- Carries one rotor of a small quadcopter and passes the rotor's lift into the airframe.
- Heights are from the lower face of the lower bush, z up.
- Two oil-filled bronze bushes, 1.5 mm bore and 3 mm outside, sit at z 0 to 2 and z 6 to 8.
- Below them the passage is 3.26 mm wide; the shaft goes in from there.
- An acetal gear wheel is pressed on from above. Its hub starts at z 8. Its bore is 1.32 mm from z 8.7 to a closed end at z 12.8.
- The rotor should have 0.3 mm of end play.
- Lift is up to 0.4 N and speed up to 10,000 rpm. The wheel drives the propeller directly, so the shaft sees no torque but the friction in its bushes. The gear pushes sideways with up to 1.6 N at z 9.5.
- Four per aircraft, 200,000 a year.

The lift needs a shoulder under the lower bush, so the shaft has a head, 2.6 mm across and 0.6 mm thick. It fits the 3.26 mm passage. Turning it from 2.6 mm bar would waste about two thirds of the steel, so at this volume it is cold headed from wire.

Stainless steel 420 can be hardened and resists rust. The journal is ground to 1.46 mm, which leaves 0.04 mm in the bushes.

The top 4.4 mm is a 1.40 mm knurled end. It passes the bushes freely and presses into the 1.32 mm bore, where the knurl holds the wheel against the lift. The propeller's torque doesn't pass through the shaft.

From the head's face to the tip is 13.1 mm. With the tip on the bore's end at z 12.8, the head hangs 0.3 mm below the bush, which is the end play asked for.

The model, in FreeCAD:

```python
"""Rotor shaft."""

import FreeCAD as App
import Part
from FreeCAD import Vector

SHAFT_D = 1.46
SHAFT_HEAD = (2.6, 0.6)
KNURL_D = 1.4
KNURL_L = 4.4
SHAFT_L = 13.1


def shaft_profile(journal):
    """(r, z) from the head's bearing face."""
    head, knurl = SHAFT_HEAD[0] / 2, KNURL_D / 2
    return [(0, -SHAFT_HEAD[1]), (head - 0.2, -SHAFT_HEAD[1]), (head, 0.2 - SHAFT_HEAD[1]), (head, 0), (journal / 2, 0), (journal / 2, SHAFT_L - KNURL_L - 0.2),
            (knurl, SHAFT_L - KNURL_L), (knurl, SHAFT_L - 0.3), (knurl - 0.15, SHAFT_L), (0, SHAFT_L)]


points = [Vector(r, 0, z) for r, z in shaft_profile(SHAFT_D)]
profile = Part.Face(Part.makePolygon(points + points[:1]))
shaft = profile.revolve(Vector(0, 0, 0), Vector(0, 0, 1), 360)

result = shaft
Part.show(result)
```
